- Two of these close the ends of a servo motor's magnet rotor: 6,000 a year.
- Shaft: 36.05 mm diameter at the seat, steel.
- Between the plates: a steel sleeve, 60.9 mm across and 100 mm long, with magnets glued on it out to 67.4 mm.
- A glass bandage, 0.6 mm thick, is wound over magnets and both plates; it needs firm, level ends.
- The stator's bore is 70 mm.
- The rotor is balanced after banding, and the metal must come off these plates, not off the magnets or the sleeve.
- The plates must not lead the magnets' field round the ends.
- 3,000 rpm, up to about 120 °C.

The plate lies close beside the magnets' ends, so a steel one would short their field. It is 6061-T6 aluminium, turned as a plain ring.

The outside is 67.4 mm, level with the magnets, so the bandage runs on without a step and supports their edges. With the 0.6 mm bandage the rotor is 68.6 mm across and clears the stator by 0.7 mm all round.

The bore is 36 mm, a 0.05 mm shrink on the shaft, with 0.6 mm chamfers to start it. Aluminium grows faster than steel, and this grip fades near 140 °C, above the rotor's expected heat.

The 6 mm thickness is there for balancing. A 6 mm drill with a 118° point, going 4 mm deep to its tip at 28 mm radius, removes about 0.21 g, which corrects 6 g mm, and still leaves 2 mm of metal behind the hole.

The part in CadQuery (millimetres):

```python
"""Rotor end plate."""

import cadquery as cq

SLEEVE_D = 61
SLEEVE_BORE = 36
END_PLATE_T = 6
MAGNET_T = 3.2
ROTOR_D = SLEEVE_D + 2 * MAGNET_T


def make_ring(outside, bore, width):
    return cq.Workplane("XY").circle(outside / 2).circle(bore / 2).extrude(width)


outside = ROTOR_D
width = END_PLATE_T

result = (
    make_ring(outside, SLEEVE_BORE, width)
    .edges("%CIRCLE")
    .edges(cq.selectors.RadiusNthSelector(0))
    .chamfer(0.6)
)
```
